When a two-wheel robot stops too hard it tips forward about its axle, 76.2 mm above the floor, and one of these under each side must catch it within 8 degrees, taking up to 95 N upward. From the axle (x rearward), the part hangs under a 4 mm deck whose underside is 48 mm above the floor, on two M4 threaded inserts above the deck at x −26 and 10; a stiff gearbox sill backs the deck from x −44 rearward, and a grease pan runs alongside, 6.5 mm from the screw line. It must clear 8 mm door sills and the foot of a 1:12 ramp on indoor floors, and two are made a year.

Catching the nose early and clearing sills pull against each other. With a round toe of 14 mm radius, 93 mm ahead of the axle and 11 mm up, contact comes at 7 degrees. Sills pass with 3 mm to spare, and so does the foot of the ramp.

The body is 12 mm wide, which leaves 0.5 mm to the grease pan. From the toe it tapers to 21 mm deep at the sill's front edge and 12 mm at the tail.

The upward load levers about that edge: 95 N x 49 mm = 4.7 N m. Even if the rear screw holds alone, the drilled section at the front screw sees only about 12 MPa.

I print it solid in PETG, lying on its side, so bending runs along the layers. A 16 mm hole lightens the toe and leaves at least 8 mm of material round it. The screw heads sit in 8 mm counterbores, 10 mm below the deck.

CAD program (FreeCAD, mm):

```python
"""Skid. A runner with a round toe; z = 0 meets the deck."""

import math

import FreeCAD as App
import Part
from FreeCAD import Vector

CLEAR = {3: 3.4, 4: 4.5, 5: 5.5}
DECK_T = 4
LOW_Z = 52
BELLY_Z = LOW_Z - DECK_T
SILL_Y = 103.5
SKID_SCREWS = [(-26, SILL_Y), (10, SILL_Y)]
SKID_X, SKID_R, SKID_CLEAR, SKID_W, SKID_HOLE = -93, 14, 11, 12, 16
SKID_HEEL, SKID_TAIL = (-44, 21), (17, 12)  # x, depth
BELLY_SEAT, BELLY_BORE = 10, 8  # material under the screw heads; diameter of their counterbores


def bore(shape, d, depth, at, along):
    """A round hole from a point along a direction, in the part that is being built."""
    return shape.cut(Part.makeCylinder(d / 2, depth, at, along))


toe = SKID_CLEAR + SKID_R - BELLY_Z
y = -SKID_W / 2


def on_toe(angle):
    """The point of the round toe at an angle in degrees."""
    a = math.radians(angle)
    return Vector(SKID_X + SKID_R * math.cos(a), y, toe + SKID_R * math.sin(a))


nose = Part.makeLine(Vector(SKID_X - SKID_R, y, 0), on_toe(180))
sole = Part.Arc(on_toe(180), on_toe(235), on_toe(290)).toShape()
rest = Part.makePolygon([
    on_toe(290),
    Vector(SKID_HEEL[0], y, -SKID_HEEL[1]),
    Vector(SKID_TAIL[0], y, -SKID_TAIL[1]),
    Vector(SKID_TAIL[0], y, 0),
    Vector(SKID_X - SKID_R, y, 0),
])
profile = Part.Face(Part.Wire([nose, sole] + rest.Edges))
skid = profile.extrude(Vector(0, SKID_W, 0))
skid = bore(skid, SKID_HOLE, SKID_W, Vector(SKID_X + 2, y, toe + 4), Vector(0, 1, 0))
for x, _ in SKID_SCREWS:
    skid = bore(skid, CLEAR[4], BELLY_SEAT, Vector(x, 0, 0), Vector(0, 0, -1))
    skid = bore(skid, BELLY_BORE, SKID_HEEL[1], Vector(x, 0, -BELLY_SEAT), Vector(0, 0, -1))

result = skid
Part.show(result)
```
